- Job: backbone of one track unit of a 158 kg mower, left or right; 600 a year.
- Datum: the front roller's axle, in the track's middle plane; x to the rear.
- Rollers: three, 80 mm in diameter, at x 0, 225 and 450. Their standing axles are 114 mm long, with an M10 thread in each end.
- Frame feet: they sit 77 mm above the axles, with M10 bolts at x 36, 74, 321 and 359, 37 mm inboard.
- On top: a 40 mm square guide tube from x 18 to 200, and a 36 mm wide block at x 280.
- Idler: a disc of 140 x 14 mm, with its axis 90 mm ahead and 105 mm up. It moves 26 mm back to release the track.
- Track: 120 mm wide; its inner face passes 40 mm below the axles.
- Load: 1550 N on one roller, in mud and among stones.

The beam must hold both ends of three axles and offer a flat top for feet and guide. A channel open downwards does both from one sheet, with two bends in 4 mm S235.

Inside it is 115 mm wide, which leaves 0.5 mm at each axle end for coating and fold error. The axle bolts draw the cheeks in. Blunt lobes reach 22 mm below the axles' centres and end 18 mm above the track. Between them the cheeks are cut back to 75 mm depth.

The worst case is 1550 N on the rear roller, which overhangs the last bolts by 91 mm: 141 N m. Even the shallowest section, at about 11,500 mm³, sees only about 12 MPa in bending. The load also acts 37 mm beside the bolts, and the twist this gives is still to be tested.

The top has a bolt row on each side of the middle, so one part serves left and right. A slot 22 mm wide and 30 mm deep in the front edge lets the idler back in when the track comes off.

CAD program (OpenSCAD, mm):

```openscad
// Roller beam. An upturned channel with a lobe round each roller's axle; the origin is on its top, 90 behind the front roller's axle and 77 above it.

$fn = 96;
eps = 0.01;

RAIL = 40;
RAIL_Y = 310;
POST_X = [-80, 295];
POST_WIDE = 30;
FOOT_BOLTS = [[26, 51], [64, 51]];
TRACK_Y = 403;
TRACK_BODY = 16;
TRACK_TREAD = 14;
ROLLER_X = [-90, 135, 360];
ROLLER_D = 80;
ROLLER_LONG = 108;
IDLER_RIM = 14;
AXLE_PROUD = 3;
CHEEK_PLAY = 0.5;  // at each end of an axle, for coat and fold; its bolts draw the cheeks in
BEAM_T = 4;
BEAM_BEND = 4;
BEAM_TOP = 147;
BEAM_FRONT = -112;
BEAM_REAR = 345;
BEAM_LOBE = 22;
BEAM_WAIST = 72;
BEAM_SCALLOP = 70;
BEAM_BLEND = 80;
CLEAR_10 = 11;

SIDES = [-1, 1];
RAIL_OUT = RAIL_Y + RAIL / 2;
POST_Y = RAIL_OUT - POST_WIDE / 2;
FOOT_WAYS = [1, -1];  // each foot reaches towards the beam's middle
BEAM_BOLTS = [for (i = [0, 1], f = FOOT_BOLTS) [POST_X[i] + FOOT_WAYS[i] * f[0], POST_Y + f[1]]];
ROLLER_Z = TRACK_TREAD + TRACK_BODY + ROLLER_D / 2;
ROLLER_AXLE = ROLLER_LONG + 2 * AXLE_PROUD;
BEAM_HALF = ROLLER_AXLE / 2 + CHEEK_PLAY + BEAM_T;

axle = ROLLER_Z - BEAM_TOP;
waist = BEAM_WAIST - BEAM_TOP;
first = ROLLER_X[0];
last = ROLLER_X[len(ROLLER_X) - 1];
brow = -3 * BEAM_T;
low = axle - BEAM_LOBE - 1;

function arc(centre, radius, from, to, steps = 24) =
    [for (i = [0:steps]) let (a = from + (to - from) * i / steps)
        centre + radius * [cos(a), sin(a)]];

// A block with its two upper corners rounded.
module arch(half, top, bottom, radius) {
    hull() {
        for (s = SIDES)
            translate([s * (half - radius), top - radius])
                circle(radius);
        translate([-half, bottom])
            square([2 * half, 1]);
    }
}

// The section of the folded sheet.
module channel() {
    difference() {
        arch(BEAM_HALF, 0, low, BEAM_BEND + BEAM_T);
        arch(BEAM_HALF - BEAM_T, -BEAM_T, low - 1, BEAM_BEND);
    }
}

// The hollow between the lobes at a and b, blended into the waist and the lobes.
module scallop(a, b) {
    slope = atan2(2 * (waist - low), 1.5 * BEAM_SCALLOP);
    tangent = BEAM_BLEND * tan(slope / 2);
    foot = axle - BEAM_LOBE;
    waist_x = (b - a) / 2 - BEAM_SCALLOP;
    foot_x = waist_x + (waist - foot) / tan(slope);
    edge = concat(
        arc([waist_x - tangent, waist - BEAM_BLEND], BEAM_BLEND, 90, 90 - slope),
        arc([foot_x + tangent, foot + BEAM_BLEND], BEAM_BLEND, 270 - slope, 270),
        [[foot_x + tangent, low]]
    );
    translate([(a + b) / 2, 0])
        polygon(concat(
            edge,
            [for (i = [len(edge) - 1:-1:0]) [-edge[i][0], edge[i][1]]]
        ));
}

module side() {
    difference() {
        union() {
            hull() {
                for (x = [first, last])
                    translate([x, axle])
                        circle(BEAM_LOBE);
                for (x = [BEAM_FRONT + 10, BEAM_REAR - 10])
                    translate([x, brow - 10])
                        circle(10);
            }
            translate([BEAM_FRONT, brow - 10])
                square([BEAM_REAR - BEAM_FRONT, 11 - brow]);
        }
        for (i = [0:len(ROLLER_X) - 2])
            scallop(ROLLER_X[i], ROLLER_X[i + 1]);
        for (x = ROLLER_X)
            translate([x, axle])
                circle(d = CLEAR_10);
    }
}

module top_holes() {
    // both rows: one beam for either side
    for (p = BEAM_BOLTS, s = SIDES)
        translate([p[0], s * (TRACK_Y - p[1])])
            circle(d = CLEAR_10);
    // the idler backs into this to take the track
    slot_wide = IDLER_RIM + 8;
    translate([BEAM_FRONT, 0])
        hull()
            for (s = SIDES)
                translate([s * (60 - slot_wide) / 2, 0])
                    circle(d = slot_wide);
}

difference() {
    intersection() {
        translate([BEAM_FRONT - 1, 0, 0])
            rotate([90, 0, 90])
                linear_extrude(last + BEAM_LOBE - BEAM_FRONT + 2)
                    channel();
        rotate([90, 0, 0])
            linear_extrude(2 * (BEAM_HALF + 1), center = true)
                side();
    }
    translate([0, 0, -BEAM_T - eps])
        linear_extrude(BEAM_T + 2 * eps)
            top_holes();
}
```
